A motor's laminated stator is shrunk and bonded into an aluminium housing. I want a positive stop in case the bond lets go, and something that clocks the stator as it slides in lengthwise.

Measure from the motor's axis. The housing has an outer flat at 30.0 mm and a bore of radius 27.5, with a 2.95 mm radial hole between them. Behind the hole runs a lengthwise groove in the stator's back, 3.1 mm wide, its floor at 26.6 mm. The piece goes in from outside before the stator does, and must stay put for life.

On the flat there is room 1.2 mm high and 2.7 mm in radius round the hole, under a cable clamp. If the bond fails, the 3.82 N m peak torque puts 140 N sideways on the tip. It is dry in there, and up to about 110 °C. One per motor, 200,000 a year.

The wall is only 2.5 mm thick, too little for a useful screw thread, so this is a knurled stud driven into the 2.95 mm hole. The 3 mm shank grips by 0.05 mm.

A head 4.2 mm across and 0.9 high stops it on the flat, and so sets how far the tip reaches in. With 3.2 mm under the head, the tip stands 0.7 mm inside the bore and stays 0.2 mm off the groove's floor; it can't push the stator off centre. In the 3.1 mm groove it has 0.1 mm of play, enough to slide along while the stator drops in.

At 140 N the shank sees 140 / 7.1 = 20 MPa in shear, so soft C10C will do. It is cold headed and pointed in one blow. The 0.2 mm chamfer at the tip leads it into the hole, and the head's edge has the same. Zinc plating protects it.

CAD program (build123d, mm):

```python
"""Stator key. A knurled stud, driven into the housing up to its head. Its end guides the stator in by the groove in the stator's back, and backs the bond up against the torque.
The head's underside is z = 0, on the flat 30 mm from the motor's axis; the shank runs toward the axis, along -z. The knurl isn't drawn: the shank's 3 mm is the size over it."""

from build123d import *

STATOR_KEY_D = 3
STATOR_KEY_L = 3.2
STATOR_KEY_HEAD_D = 4.2
STATOR_KEY_HEAD_H = 0.9
PIN_POINT = 0.2
STANDING, HANGING = (Align.CENTER, Align.CENTER, Align.MIN), (Align.CENTER, Align.CENTER, Align.MAX)

with BuildPart() as key:
    Cylinder(STATOR_KEY_HEAD_D / 2, STATOR_KEY_HEAD_H, align=STANDING)
    Cylinder(STATOR_KEY_D / 2, STATOR_KEY_L, align=HANGING)
    chamfer([key.edges().sort_by(Axis.Z)[k] for k in (0, -1)], PIN_POINT)

result = key.part
```
